A power harrow throws soil sideways, and this plate at its left end keeps the soil in and leads it back so that no ridge forms. Lengths are forward from the rotor line, heights from the blade tips, widths from the machine's middle.

The plate bolts to a swinging carrier with three M12 threads: 315 mm forward at heights of 340 and 565 mm, and 230 mm back at 340 mm. The carrier's outer face is at 1,540 mm. The ground lies 50 to 200 mm above the blade tips, depending on the depth set, and the plate's lower edge must follow in steps of 50 mm or less.

The blades sweep out to 1,493 mm. Behind them a roller arm's face is at 1,516 mm, and a nut on it, 418 mm back, reaches 1,538 mm with its bolt's end; clear both at every height. A 40 mm rubber stop, 85 mm back at a height of 535 mm, presses on the inner face. Stones and abrasion; 300 a year.

Height is set by moving the plate on its three bolts, so it has columns of 13.5 mm holes 45 mm apart. Five settings put the lower edge 50 to 230 mm above the blade tips, so at the shallowest work it still reaches the ground. A plate 35 mm shallower on the same holes would stop at 85 mm, and soil would escape through the 35 mm gap and leave a ridge. The rear column needs five holes. The front one serves two bolts 225 mm apart, which is five steps, so ten holes in one line do for both.

The plate is 5 mm S355, laser cut and folded. Its top edge turns 70 mm inward, which stiffens the sheet where no bolt holds it. The front lower corner is cut off so that it rides over clods.

At the rear a tail turns in 19 mm to lead the soil back behind the rotors. Its inner face stays at 1,521 mm, 5 mm outside the roller arm. It tapers almost to a point, so that it also passes the nut at all five heights. The rear edge above it rises upright for 35 mm and then slopes forward, but still covers the rubber stop.

The part in CadQuery (millimetres):

```python
"""Side plate left."""

import math
import cadquery as cq

HOLE = {8: 9, 12: 13.5, 14: 15.5, 16: 17.5, 20: 22}  # clearance holes, ISO 273
BEND = 2.5  # inside radius of a bend, in thicknesses
SIDE_X, SIDE_T, SIDE_TOP, SIDE_HOLE_PITCH, SIDE_COLUMNS, SIDE_BOLT_Z = 1540, 5, 642, 45, (315, -230), 340
TAIL_PATH, TAIL_SPANS = [(0, 0), (0, 10), (7, 31), (19, 67)], [(30, 144), (88, 96)]  # the tail passes the roller arm and its stop nut at every height


def bent(plane, path, spans, t, bend=BEND):
    """Plate whose middle follows a path in a plane; at each corner it spans (from, to) along the plane's normal."""
    corners, r = [cq.Vector(*p) for p in path], (bend + 0.5) * t
    start = corners[0]
    strip = cq.Workplane()
    for k in range(1, len(corners)):
        way = (corners[k] - corners[k - 1]).normalized()
        side = cq.Vector(-way.y, way.x)
        onward = corners[k + 1] - corners[k] if k + 1 < len(corners) else way
        turn = math.atan2(onward.dot(side), onward.dot(way))
        back = r * math.tan(abs(turn) / 2)
        end, (low, high) = corners[k] - way * back, spans[k]
        length = (end - start).Length
        strip = strip.union(
            cq.Workplane(cq.Plane(start, way, side * -1))
            .polyline([(0, spans[k - 1][0]), (length, low), (length, high), (0, spans[k - 1][1])])
            .close()
            .extrude(t / 2, both=True)
        )
        if back > 0.01:
            centre = math.copysign(r, turn)
            strip = strip.union(
                cq.Workplane(cq.Plane(end, side, way))
                .moveTo(0, (low + high) / 2)
                .rect(t, high - low)
                .revolve(abs(math.degrees(turn)), (centre, 0, 0), (centre, math.copysign(1, turn), 0))
            )
        start = corners[k] + onward.normalized() * back
    return cq.Workplane(obj=strip.val().moved(plane.location))


x, front, rear = SIDE_X + SIDE_T / 2, 360, -110
fold = [cq.Vector(0, -280, 100), cq.Vector(0, -355, 200)]
along, top = fold[1] - fold[0], SIDE_TOP - 20

bolts = [(SIDE_COLUMNS[0], SIDE_BOLT_Z + k * SIDE_HOLE_PITCH) for k in range(-3, 7)]
bolts += [(SIDE_COLUMNS[1], SIDE_BOLT_Z + k * SIDE_HOLE_PITCH) for k in range(-3, 2)]

plate = (
    cq.Workplane("YZ", origin=(SIDE_X, 0, 0))
    .polyline([(front, top), (front, 125), (320, 95), *[(p.y, p.z) for p in fold], (fold[1].y, 235), (rear, top)])
    .close()
    .pushPoints(bolts)
    .circle(HOLE[12] / 2)
    .extrude(SIDE_T)
)
flange = bent(cq.Plane.named("XZ"), [(x, top), (x, SIDE_TOP), (x - 70, SIDE_TOP)], [(-front, -rear)] * 3, SIDE_T)
tail = bent(
    cq.Plane(fold[0] + cq.Vector(x, 0, 0), cq.Vector(-1, 0, 0), along),
    TAIL_PATH,
    [(0, along.Length)] * 2 + TAIL_SPANS,
    SIDE_T,
)

result = plate.union(flange).union(tail).mirror("YZ")
```
